- Job: the body of a servo motor. It holds the stator, joins the two end shields and carries heat away.
- Datum: front end face and shaft axis. The shields' joint faces are 140 mm apart.
- Each shield enters with a spigot of 122.96 mm, 7 mm long, with an O-ring. Its four M5 screws lie at (-35, 58), (-58, -35), (35, -58) and (58, 35) mm, x to the right seen from behind, y up.
- Stator: 122.15 ±0.01 mm across, 80 mm long, starting 22 mm from the datum. It goes in from the rear. Its front insulator is 119 mm across.
- Four M8 bolts on a 145 mm circle at 45 degrees have 13 mm heads beside the housing, behind the front shield's 130 mm square flange.
- On top, centred at 115 mm: a terminal pedestal with a 32 x 36 mm metal foot and M3 screws at 25 x 12 mm. Leads leave through a 12 mm grommet neck at 123 mm; an M4 earth screw sits at 108 mm.
- Load: 25 N m from the stator, from -15 to 100 C.
- 20,000 a year.

The section is the same all along, and a casting's draft would upset a thin wall, so the housing is a sawn extrusion in 6063-T6.

The corners are cut back to 64.3 mm from the axis. That leaves 8.2 mm to each bolt axis, enough for a 13 mm head, and 3.3 mm of wall round the stator. Side grooves go down to about the same radius. M5 threads for the shields fit in the thicker metal near the ends of the flats.

The seat is bored to 122 mm, +0/-0.04, which makes the stator 0.14 to 0.20 mm tight. At 100 C the aluminium gains 122 x 11e-6 x 80 = 0.11 mm on the steel, so at least 0.03 mm of grip remains. A 1 mm shoulder stops the stator, and the 120 mm bore ahead of it clears the insulator.

Each end has a 123 mm register, 8 mm deep. A pad 0.3 mm deep is milled on top and left unpainted, so that the foot and the earth lug meet bare metal.

The part in CadQuery (millimetres):

```python
"""Housing."""

import math
import cadquery as cq

FRAME = 130
FLANGE_T = 14
LEAD_IN = 0.5
HOUSING_L = 140
FLAT_W, BARREL_R, EDGE_R = 84, 64.5, 2.5
SIDE_GROOVES, SIDE_GROOVE_W, PROFILE_R = (12, 19, 26), 4.2, 0.5
TOP_GROOVE, TOP_GROOVE_W, TOP_GROOVE_DEPTH = 25, 3, 1.5
TIE_SCREWS = [(-35, 58), (-58, -35), (35, -58), (58, 35)]
TIE_THREAD = 13
TIE_DRILL = 16
RAW_BORE, REGISTER_D, REGISTER_L = 120, 123, 8
STACK_AT = 36
STATOR_SEAT = 122
POWER_AT = 129
LAND = (32, 36, 3)
EARTH_PAD, EARTH_PAD_DEPTH = (LAND[0] + 1, LAND[1] + 1, LAND[2] + 0.5), 0.3  # within 0.05 from the top face
PEDESTAL_SCREWS = (25, 12)
LEAD_HOLE_D, LEAD_HOLE_AT, EARTH_AT = 12, 137, 122
PITCH = {3: 0.5, 4: 0.7, 5: 0.8, 6: 1.0}


def lean(height, angle):
    return height * math.tan(math.radians(angle))


def barrel(v):
    return math.sqrt(BARREL_R ** 2 - v ** 2)


def turned(points):
    """A solid from a half section of (radius, z) points, revolved about z."""
    return cq.Workplane("XZ").polyline(points).close().revolve(360, (0, 0, 0), (0, 1, 0))


def tapped_hole(size, thread, drilled):
    """The room of a blind tapped hole that runs from the origin toward -z."""
    core = (size - PITCH[size]) / 2
    return turned([(0, 0), (0, -drilled - lean(core, 31)), (core, -drilled), (core, -thread), (size / 2, -thread), (size / 2, 0)])


def frame_points():
    """The body's section: four flats, and a relief at each corner for the mounting bolts."""
    half, flat = FRAME / 2, FLAT_W / 2
    face = [(barrel(flat), -flat), (half, -flat), (half, flat), (barrel(flat), flat)]
    return [(u * c - v * s, u * s + v * c) for c, s in ((1, 0), (0, 1), (-1, 0), (0, -1)) for u, v in face]


housing = cq.Workplane("XY").polyline(frame_points()).close().extrude(HOUSING_L).edges("|Z").fillet(EDGE_R)

# Grooves along the sides, down to the barrel, and along the top and bottom
for centre in SIDE_GROOVES:
    a, b = centre - SIDE_GROOVE_W / 2, centre + SIDE_GROOVE_W / 2
    groove = (
        cq.Workplane("XY")
        .polyline([(FRAME / 2 + 1, a), (barrel(a), a), (barrel(b), b), (FRAME / 2 + 1, b)])
        .close()
        .extrude(HOUSING_L)
    )
    groove = groove.mirror("XZ", union=True).mirror("YZ", union=True)
    housing = housing.cut(groove)
housing = housing.cut(
    cq.Workplane("XY")
    .rarray(2 * TOP_GROOVE, FRAME, 2, 2)
    .rect(TOP_GROOVE_W, 2 * TOP_GROOVE_DEPTH)
    .extrude(HOUSING_L)
)
housing = (
    housing.edges("|Z")
    .filter(lambda e: min(abs(e.Center().x), abs(e.Center().y)) < FLAT_W / 2 - 2 * EDGE_R)
    .fillet(PROFILE_R)
)

# A register for each shield, and the stator's seat with its shoulder
register, shoulder = REGISTER_D / 2, STACK_AT - FLANGE_T
housing = housing.cut(turned([
    (0, 0), (register + LEAD_IN, 0), (register, 1), (register, REGISTER_L),
    (RAW_BORE / 2, REGISTER_L), (RAW_BORE / 2, shoulder), (STATOR_SEAT / 2, shoulder),
    (STATOR_SEAT / 2, HOUSING_L - REGISTER_L - 1), (register, HOUSING_L - REGISTER_L),
    (register, HOUSING_L - 1), (register + LEAD_IN, HOUSING_L), (0, HOUSING_L),
]))

hole = tapped_hole(5, TIE_THREAD, TIE_DRILL)
for x, y in TIE_SCREWS:
    housing = housing.cut(hole.translate((x, y, HOUSING_L)))
    housing = housing.cut(hole.mirror("XY").translate((x, y, 0)))

# Under the pedestal: a pad, milled and left bare, for the earth lug and the pedestal's land; lead hole, M4 earth thread and four M3
pedestal = (0, FRAME / 2, POWER_AT - FLANGE_T)
pad = (
    cq.Workplane("XZ", origin=pedestal)
    .rect(EARTH_PAD[0], EARTH_PAD[1])
    .extrude(EARTH_PAD_DEPTH)
    .edges("|Y")
    .fillet(EARTH_PAD[2])
)
holes = (
    cq.Workplane("XZ", origin=pedestal)
    .pushPoints([(0, LEAD_HOLE_AT - POWER_AT)])
    .circle(LEAD_HOLE_D / 2)
    .pushPoints([(0, EARTH_AT - POWER_AT)])
    .circle(4 / 2)
    .rarray(*PEDESTAL_SCREWS, 2, 2)
    .circle(3 / 2)
    .extrude(10)
)
housing = housing.cut(pad).cut(holes)

result = housing
```
